A linear actuator swings the seat arm of a walking trainer upright, and this part connects its rear end to the arm. The arm is a 35 mm square steel tube with 3 mm walls. It bends from a nearly level leg to an upright one, with an outer radius of 107.5 mm. From the bend's centre, the actuator's 10 mm pin lies 301 mm rearward and 172 mm down. The actuator's axis falls 7° to the rear. Its clevis has a 7 mm slot, open to 12 mm ahead of the pin. From 18 to 63 mm ahead of the pin, a gearbox with its end edges rounded to 2.5 mm stands 26 mm above the axis, and from there to 309 mm ahead the actuator's tube stands 19 mm above it; as the seat lowers, the actuator swings 13° away from the arm. It pushes rearward with 2.8 kN for the heaviest user, and 6 kN at its limit. Make 200 a year.

The gearbox blocks the straight way from tube to pin, so the lug goes over it and hooks down into the slot. Its lower edge runs 32 mm above the actuator's axis, 6 mm clear of the gearbox's top in the tightest position. The 14 mm radius inside the hook leaves just over 4 mm at the gearbox's rounded rear corner, and the edge's front end dips to 22 mm above the axis, nearly 3 mm clear of the actuator's tube.

That detour puts the plate in bending. Just ahead of the hook it is about 50 mm deep, with its middle 57 mm off the line of force. The user's 2.8 kN makes some 73 MPa there, and the actuator's full 6 kN about 157 MPa, so S235 is enough. The 6 mm plate leaves room for paint in the 7 mm slot.

The root follows the outside of the bend for a long weld. Its upper end runs out in a tail only 3 mm high, so that stiffness doesn't end abruptly on the tube's 3 mm wall. The outline is laser-cut, and the 10 mm hole is reamed after welding, to stay true to the arm.

The model, in FreeCAD:

```python
"""Arm lug. Reaches over the actuator's gearbox and down into the slot of its rear eye. Its tail dies away along the arm, and spares the tube's wall.
x runs rearward and y up from the walker's own origin; the bend's centre is ARM_CENTRE, at (433, 592.3). z runs through the plate."""

import math
import FreeCAD as App
import Part
from FreeCAD import Vector


def polar(start, length, angle):
    return start[0] + length * math.cos(math.radians(angle)), start[1] + length * math.sin(math.radians(angle))


def heading(start, end):
    return math.degrees(math.atan2(end[1] - start[1], end[0] - start[0]))


def local(origin, angle, x, y):
    """The point (x, y) of a frame that stands at origin, turned by angle."""
    return polar(polar(origin, x, angle), y, angle + 90)


def corner(a, from_a, b, from_b):
    """The point at these distances from a and b, clockwise of the line from a to b."""
    span = math.dist(a, b)
    return polar(a, from_a, heading(a, b) - math.degrees(math.acos((from_a**2 + span**2 - from_b**2) / (2 * from_a * span))))


def tan(angle):
    return math.tan(math.radians(angle))


def box(w, h, wall, r):
    return {"type": "box", "w": w, "h": h, "wall": wall, "r": r}


LEAD_IN = 0.5
PLATE = 6
PIVOT, ROD_EYE, ARM_REACH, ACTUATOR_SHUT, STROKE = (355, 520), (218, 484), 392, 345, 175  # the seat swings from level to upright
ARM_EYE = corner(ROD_EYE, ACTUATOR_SHUT + STROKE, PIVOT, ARM_REACH)
ACTUATOR_ANGLE = heading(ROD_EYE, ARM_EYE)
ARM_BOX = box(35, 35, 3, 4.5)
ARM_X = 523
ARM_DIP = 15
ARM_BEND = 90
ARM_CORNER = (ARM_X, PIVOT[1] - (ARM_X - PIVOT[0]) * tan(ARM_DIP))
ARM_LEG = ARM_BEND * tan((90 + ARM_DIP) / 2)
ARM_CENTRE = (ARM_X - ARM_BEND, ARM_CORNER[1] + ARM_LEG)
LUG_TAIL_ROOT, LUG_TAIL_TIP, LUG_TAIL_R = (16, -26), (3, -5), 25  # height over the tube, and angle in its bend
EYE_PIN = 10


def outline(corners):
    """A face through corners (x, y) or (x, y, radius)."""
    points = [Vector(c[0], c[1], 0) for c in corners]
    radii = [(*c, 0)[2] for c in corners]
    bends = []  # start, middle and end of each corner's arc
    for i, (p, r) in enumerate(zip(points, radii)):
        back = (points[i - 1] - p).normalize()
        ahead = (points(i + 1) if False else points[(i + 1) % len(points)]) - p
        ahead.normalize()
        if r:
            half = back.getAngle(ahead) / 2
            setback = r / math.tan(half)
            middle = p + (back + ahead).normalize() * (r / math.sin(half) - r)
            bends.append((p + back * setback, middle, p + ahead * setback))
        else:
            bends.append((p, p, p))
    edges = []
    for i, (start, middle, end) in enumerate(bends):
        edges.append(Part.LineSegment(bends[i - 1][2], start).toShape())
        if radii[i]:
            edges.append(Part.Arc(start, middle, end).toShape())
    return Part.Face(Part.Wire(edges))


def lead_ins(piece, fits):
    """Chamfers both mouths of the holes of these diameters."""
    mouths = [e for e in piece.Edges if isinstance(e.Curve, Part.Circle) and e.isClosed() and round(2 * e.Curve.Radius, 3) in fits]
    return piece.makeChamfer(LEAD_IN, mouths)


radius = ARM_BEND + ARM_BOX["w"] / 2
root, tip = (polar(ARM_CENTRE, radius + high, angle) for high, angle in (LUG_TAIL_ROOT, LUG_TAIL_TIP))
hook = [(*local(ARM_EYE, ACTUATOR_ANGLE, x, y), r) for x, y, r in ((-255, 32, 30), (-11, 32, 14), (-11, -11, 10), (34, -11, 16), (34, 78, 40))]
flat = outline([ARM_CENTRE, polar(ARM_CENTRE, radius + 6, -88), *hook, (*root, LUG_TAIL_R), tip])

plate = flat.extrude(Vector(0, 0, PLATE))
plate = plate.cut(Part.makeCylinder(radius, PLATE + 2, Vector(*ARM_CENTRE, -1)))
plate = plate.cut(Part.makeCylinder(EYE_PIN / 2, PLATE + 2, Vector(*ARM_EYE, -1)))

result = lead_ins(plate, [EYE_PIN])
Part.show(result)
```
